- What it is for: hides and splash-guards the turning base of a kitchen robot arm. It must lift off upward once the arm is removed.
- Datum: the turning axis and the top of the base's foot, on which it stands.
- Inside: a column of 96 diameter, with a flange of 115 at its foot, 6 high. An M3 thread looks forward out of the column, 105 up.
- A reducer flange of 95 diameter lies 117 to 125 up. On it, up to 130, lies the stop's foot, of 93 diameter. Stops of 90 diameter rise through the top.
- The arm's shoulder turns over it, 143 up.
- Behind, a motor plate 66 wide begins 56 from the axis, 57 to 79 up, with a belt above it. A separate cover, 72 wide with a 2.5 wall, encloses the motor. It fits round the drum's back with 0.25 of room and laps over its top edge, so it lifts off first.
- Yearly need: 2. Users may ask for another shape.

A drum of 122 outside with a 2.5 wall leaves 1 mm round the 115 flange. It is 134 high, 9 mm under the shoulder. The mouth in its top is 92, so the 90 mm stops pass as it drops on, while the rim stays above the reducer's flange, and 1.4 mm above the stop's 93 mm foot.

The back is cut open 67 wide and up to 117, which clears the motor plate by 0.5 a side and lets the belt out.

One screw holds it. A boss reaches 12 mm inward to the column, so tightening the screw does not pull the wall in, and the head sits in a shallow recess. A 13 mm bevel with rounded edges finishes the top.

PA12 printed from powder needs no mould, and a new shape costs only a new print. It is smoothed and painted.

The model, in CadQuery:

```python
"""Base cover. z is the turning axis, the top of the base's foot lies at z = 65, and -x looks forward."""

import cadquery as cq

WALL = 2.5
CLEAR = {2: 2.4, 2.5: 2.9, 3: 3.4, 4: 4.5, 5: 5.5, 6: 6.6, 8: 9}  # ISO 273
RAIL_Z = 8
END_BLOCK = (56, 44, 16)
COVER_Z = RAIL_Z + END_BLOCK[1]
FOOT_Z = COVER_Z + 3
FOOT_T = 10
COLUMN_D = 96
DRUM_D, DRUM_TOP, DRUM_BEVEL, DRUM_MOUTH, BOX_REAR, BOX_WIDTH = 122, 199, 13, 92, 112, 72
DRUM_SCREW_Z = 170

DRUM_SCREW = cq.Plane(origin=(-DRUM_D / 2, 0, DRUM_SCREW_Z), xDir=(0, 1, 0), normal=(-1, 0, 0))


def drum(wall):
    r, top, bevel = DRUM_D / 2 - wall, DRUM_TOP - wall, DRUM_BEVEL - 0.6 * wall
    return (
        cq.Workplane("XZ")
        .polyline([(0, FOOT_Z + FOOT_T), (r, FOOT_Z + FOOT_T), (r, top - bevel), (r - bevel, top), (0, top)])
        .close()
        .revolve(360, (0, 0, 0), (0, 1, 0))
        .edges("%CIRCLE and (not <Z)")
        .fillet(5 - wall)
    )


motor_opening = cq.Workplane("XY", origin=(30, 0, FOOT_Z)).box(
    BOX_REAR - 30,
    BOX_WIDTH - 2 * WALL,
    DRUM_TOP - DRUM_BEVEL - 4 - FOOT_Z,
    centered=(False, True, False),
)
mouth = cq.Workplane("XY", origin=(0, 0, DRUM_TOP - 8)).circle(DRUM_MOUTH / 2).extrude(8)
screw_boss = cq.Workplane(DRUM_SCREW).workplane(offset=-1).circle(9 / 2).extrude((COLUMN_D - DRUM_D) / 2 + 1)

cover = (
    drum(0)
    .cut(drum(WALL))
    .cut(motor_opening)  # open to the motor's box
    .cut(mouth)
    .union(screw_boss)
    .copyWorkplane(cq.Workplane(DRUM_SCREW))
    .workplane(offset=1)
    .cboreHole(CLEAR[3], 6.4, 2, 15)
)

result = cover
```
